Design the pinion that steers a drive wheel module by walking round a fixed ring gear. Heights are upward from the shoulder of the gearbox shaft that carries it.

- Gearbox shaft: 14 mm across, 30 mm long, with a 5 x 25 mm parallel key and an M5 thread in its end for a retaining cap.
- Ring gear: 88 teeth, module 2.5, 20°, from 21 to 35 mm; axes 137.5 mm apart.
- A needle bearing without inner ring, for a 25 mm journal, from 2 to 18 mm.
- A fixed cam plate overlaps the tooth circle up to 18.5 mm, except at a flat that clears it by 1.5 mm when the wheel points straight ahead; the vehicle starts at 39 mm.
- The pinion leaves downward with its drive through a 62 mm bore.
- Torque: 40 N m rated, 80 N m peak, both ways.
- The mesh is open, greased and dusty.
- 400 a year.

Centres of 137.5 mm and 88 teeth leave 22 teeth for the pinion, 60 mm over the tips, which passes the 62 mm bore.

The needles run directly on the hub, so the hub must be as hard as a bearing ring. Case-hardened 16MnCr5 gives that and hard teeth in one treatment. I turn the blank, hob it, broach the keyway, harden, grind the bore, which hardening pulls out of size, and grind the 24.99 mm journal true to it.

The teeth start at 19 mm, just over the cam plate, and end at 32 mm, so 11 mm of them mesh. At peak torque the tooth force is 80/0.0275 = 2.9 kN, or about 320 MPa at the root. Each flank is thinned a little for backlash.

The hub is one piece with the teeth and reaches down to the shaft's shoulder. At the corners of the keyway 2.9 mm of wall remains under the needles. The bore ends 2 mm above the shaft, so the cap clamps the pinion and not the shaft's end.

The model, in build123d:

```python
"""Steering pinion. Here z is the height above the floor: the gearbox shaft's shoulder lies at z = 214."""

import math
from build123d import *

def at_angle(radius, angle, centre=(0, 0)):
    return (centre[0] + radius * math.cos(math.radians(angle)), centre[1] + radius * math.sin(math.radians(angle)))


KEYWAY = {4: (2.5, 1.8), 5: (3, 2.3)}  # DIN 6885: depth in the shaft and in the hub
HK2516 = (25, 32, 16)
STEER_MODULE = 2.5
PINION_TEETH = 22
STEER_BACKLASH = 0.08
PINION_TIP_D = STEER_MODULE * (PINION_TEETH + 2)
GEARBOX_FACE = 209
OUTPUT_SHOULDER = GEARBOX_FACE + 5
PINION_BORE = 14
PINION_JOURNAL_D = HK2516[0] - 0.01
STEER_TEETH_Z = (233, 246)
PINION_KEY = (5, 10)


def pinion_corners(hub, shoulder, low, top):
    return [(PINION_BORE, shoulder, 0.5), (hub, shoulder, 0.8), (hub, low), (PINION_TIP_D, low, 0.5),
            (PINION_TIP_D, top, 0.8), (PINION_BORE, top, 0.5)]


STEERING_PINION = pinion_corners(PINION_JOURNAL_D, OUTPUT_SHOULDER, *STEER_TEETH_Z)


def broken(corners):
    """The outline (radius, z) of a turned piece, with its chamfers."""
    points, out = [Vector(c[0] / 2, c[1]) for c in corners], []
    for k, corner in enumerate(corners):
        here, near = points[k], (points[k - 1], points[(k + 1) % len(points)])
        out += [here + (p - here).normalized() * corner[2] for p in near] if len(corner) > 2 else [here]
    return [(p.X, p.Y) for p in out]


def half_section(corners):
    with BuildSketch(Plane.XZ) as section:
        Polygon(*broken(corners), align=None)
    return section.sketch


def flank(module, teeth, shift, thinning, low_d, high_d):
    """Radius and angle from the tooth's middle along a 20 degree involute flank."""
    pressure = math.radians(20)
    base = module * teeth / 2 * math.cos(pressure)
    half = (math.pi / 2 + 2 * shift * math.tan(pressure) - thinning / module) / teeth + math.tan(pressure) - pressure
    first, last = (math.sqrt(max((d / 2 / base) ** 2 - 1, 0)) for d in (low_d, high_d))
    rolls = [first + (last - first) * k / 5 for k in range(6)]
    return [(base * math.hypot(1, roll), math.degrees(half - roll + math.atan(roll))) for roll in rolls]


def toothed(module, teeth, z, shift=0, thinning=0, root_d=None, tip_d=None):
    """The outline of a gear with a tooth on +x. Its tips stand over the blank, which gives them their diameter."""
    root_d = root_d or module * (teeth - 2.5 + 2 * shift)
    side = flank(module, teeth, shift, thinning, root_d, tip_d or module * (teeth + 2.1 + 2 * shift))
    step, foot = 360 / teeth, side[0][1]
    with BuildSketch(Plane.XY.offset(z)) as outline:
        with BuildLine():
            for k in range(teeth):
                rising, falling = ([at_angle(r, k * step + way * a) for r, a in side] for way in (-1, 1))
                Spline(*rising)
                Line(rising[-1], falling[-1])
                Spline(*falling[::-1])
                if side[0][0] > root_d / 2 + 0.01:
                    Line(at_angle(root_d / 2, k * step - foot), rising[0])
                    Line(falling[0], at_angle(root_d / 2, k * step + foot))
                CenterArc((0, 0), root_d / 2, k * step + foot, step - 2 * foot)
        make_face()
    return outline.sketch


def tooth_gaps(module, teeth, z, shift=0, thinning=0):
    with BuildSketch(Plane.XY.offset(z)) as gaps:
        Circle(module * (teeth / 2 + 3))
        add(toothed(module, teeth, 0, shift, thinning), mode=Mode.SUBTRACT)
    return gaps.sketch


def hub_keyway(bore, width, z):
    with BuildSketch(Plane.XY.offset(z)) as keyway:
        Rectangle(bore / 2 + KEYWAY[width][1], width, align=(Align.MIN, Align.CENTER))
    return keyway.sketch


def pinion(corners, shoulder, low, top):
    with BuildPart() as gear:
        revolve(half_section(corners), Axis.Z)
        extrude(tooth_gaps(STEER_MODULE, PINION_TEETH, low, thinning=STEER_BACKLASH), top - low, mode=Mode.SUBTRACT)
        extrude(hub_keyway(PINION_BORE, PINION_KEY[0], shoulder), top - shoulder, mode=Mode.SUBTRACT)
    return gear.part


result = pinion(STEERING_PINION, OUTPUT_SHOULDER, *STEER_TEETH_Z)
```
